Needed: the shaft on which the upper arm of a small robot swings. It turns with the arm, through 135°, at up to 45°/s. All positions are along the shaft from the arm's middle plane.

- Two ball bearings, bore 12 mm, inner ring 14.9 mm outside, 5 mm wide, with outer faces at ±39 mm.
- Two arm plates from 27 to 31 mm on each side, reamed to 12 mm.
- A belt wheel from 7 to 27 mm on one side, bore 12 mm, bolted to its plate, so the shaft passes on no drive torque.
- Loose sleeves fill the gaps. The whole row, from inner ring to inner ring, must end up clamped without play.
- Load: 350 N from belt and arm, of which up to 260 N goes to one bearing.
- At assembly it is pushed through by hand and lines up plates and wheel.
- Dry indoor use; 100 a year.

The bearings fix the nominal diameter. What remains to choose is the fit, the length and the way to clamp. I turn the shaft from stainless 303 and grind it to 11.98 mm. That is 0.02 mm loose, so it slides through both plates and the wheel by hand and still lines them up.

It is 77.4 mm long, 0.3 mm short of the bearings' outer faces at each end. End screws with washers therefore press on the inner rings and not on the shaft, and the row of rings, sleeves and plates is clamped solid. Both ends are tapped M5, 10 mm deep.

Strength is ample: 260 N acting 7.5 mm from the plate's middle gives 1,950 N mm, or 12 MPa with the tapped hole taken off. Chamfers of 0.4 mm help the shaft into each bore.

The model, in CadQuery:

```python
"""Shoulder shaft, along z from one end at z = 0; the arm's middle plane is at z = 38.7."""

import cadquery as cq

TURRET_IN = 34
B6801 = (12, 14.9, 21, 5)
SHAFT_D = 12
LEAD_IN = 0.4
SLIP = 0.02
JOURNAL = SHAFT_D - SLIP
DRAW = 0.3  # a shaft ends so far short of its inner rings, which its screws then clamp


def tapped(d, depth):
    """Blind tapped hole down from z = 0: the thread, then the rest of the tap drill with its point."""
    core = {3: 2.5, 4: 3.3, 5: 4.2}[d] / 2
    end = depth + 0.6 * d
    return (
        cq.Workplane("XZ")
        .polyline([(0, 0), (0, -end - 0.6 * core), (core, -end), (core, -depth), (d / 2, -depth), (d / 2, 0)])
        .close()
        .revolve(360, (0, 0, 0), (0, 1, 0))
    )


SHOULDER_SHAFT = 2 * (TURRET_IN + B6801[3] - DRAW)
length = SHOULDER_SHAFT
thread = 5

hole = tapped(thread, 2 * thread)

result = (
    cq.Workplane("XY")
    .circle(JOURNAL / 2)
    .extrude(length)
    .faces("<Z or >Z")
    .edges()
    .chamfer(LEAD_IN)
    .cut(hole.translate((0, 0, length)))
    .cut(hole.mirror("XY"))
)
```
